A servo's torque enters a planetary reducer through this small gear, which is carried by the input hub. The hub's front face is the datum.

- Hub: a Ø12 bore, 14 mm deep, with a 0.5 mm chamfer at its mouth. Behind it the bore opens for the motor's shaft. The hub is slim, with a Ø25 seal track outside.
- Planets: three, 27 teeth, module 1, pressure angle 20°, lying 1.9 to 13.9 mm in front of the hub. Centre distance 22.5 mm.
- The carrier's plate stands 14.5 mm in front and must not be touched.
- Ratio of the stage: 5, with a fixed 72-tooth ring.
- Load: 4.8 N·m at peak, reversing, at up to 3,000 rpm, in grease.
- Tooth flanks can't be ground in our shop. We need 600 gears a year.

A ratio of 5 with a 72-tooth ring gives 72 / (5 - 1) = 18 teeth. The gear is Ø20 over the tips and its teeth are 13.9 mm long. They reach from the hub's face to the front edge of the planets and stop 0.6 mm short of the carrier's plate.

Behind the teeth is a plain shank, Ø12.03 and 13 mm long, pressed into the hub with 0.03 mm of grip. A key would cut into a slim hub, and the torque is too small to need one. The shank sees only 16 × 4,800 / (π × 12³) = 14 MPa of shear. Its length leaves 1 mm free before the motor's bore. A 0.5 mm radius eases the step to the teeth.

This is the fastest gear in the box, so its flanks must be hard and smooth. It is hobbed from 16MnCr5, case-hardened and honed, and the shank is ground.

The part in CadQuery (millimetres):

```python
"""First sun. z = 0 is the front end of the teeth and z runs back toward the motor; the hub's front face lies at z = 13.9."""

from math import acos, cos, degrees, pi, radians, sin, tan
import cadquery as cq

lead_in = 0.5
edge_break = 0.3
press_grip = 0.03
taper_bearing_width = 19
rear_cup_x = 88
hub_x = 200
sun_shank_d, sun_shank_l = 12, 13
pressure_angle = 20
thinning = 0.025  # of each gear's teeth, so 0.05 backlash in each mesh: 7.6 arcmin at the output
module, teeth = 1, 18
first_plate = 6.5
second_length = 29.5
third_length = 39.5
disc_gap = 1
sun_gap = 0.6
carrier_shoulder_l = 1
third_x = rear_cup_x + taper_bearing_width + carrier_shoulder_l
second_x = third_x + third_length + disc_gap
first_x = second_x + second_length + disc_gap
sun_x = first_x + first_plate + sun_gap


def tip_d(module, teeth):
    return module * (teeth + 2)


def polar(r, angle):
    return r * cos(radians(angle)), r * sin(radians(angle))


def involute(module, teeth, r, thinner):
    """Half the angle of a spur tooth at the radius r."""
    alpha = radians(pressure_angle)
    roll = acos(min(module * teeth / 2 * cos(alpha) / r, 1))
    return pi / 2 / teeth - thinner / module / teeth + tan(alpha) - alpha - tan(roll) + roll


def flank(module, teeth, r0, r1, thinner, count=5):
    radii = [r0 + (r1 - r0) * (k / (count - 1)) ** 1.5 for k in range(count)]
    return [(r, degrees(involute(module, teeth, r, thinner))) for r in radii]


def spur_teeth(module, teeth):
    """The outline of a hobbed gear with a tooth on +x; the tips stand past the blank."""
    pitch_r, step = module * teeth / 2, 360 / teeth
    side = flank(module, teeth, max(pitch_r * cos(radians(pressure_angle)), pitch_r - 0.85 * module), pitch_r + 1.1 * module, thinning)
    root_r, root_a = side[0]
    tip_r, tip_a = side[-1]
    outline = cq.Workplane("XY")
    for k in range(teeth):
        outline = (
            outline
            .spline([polar(r, k * step - a) for r, a in side])
            .lineTo(*polar(tip_r, k * step + tip_a))
            .spline([polar(r, k * step + a) for r, a in side[::-1]])
            .threePointArc(polar(pitch_r - 1.25 * module, (k + 0.5) * step), polar(root_r, (k + 1) * step - root_a))
        )
    return outline.close()


teeth_l = hub_x - sun_x
length = teeth_l + sun_shank_l
tip_r = tip_d(module, teeth) / 2
tail_r = (sun_shank_d + press_grip) / 2

blank = (
    cq.Workplane("XZ")
    .moveTo(0, 0)
    .lineTo(tip_r - lead_in, 0)
    .lineTo(tip_r, lead_in)
    .lineTo(tip_r, teeth_l)
    .lineTo(tail_r + lead_in, teeth_l)
    .tangentArcPoint((-lead_in, lead_in))
    .lineTo(tail_r, length - edge_break)
    .lineTo(tail_r - edge_break, length)
    .lineTo(0, length)
    .close()
    .revolve(360, (0, 0), (0, 1))
)

result = blank.intersect(spur_teeth(module, teeth).extrude(length + 2).translate((0, 0, -1)))
```
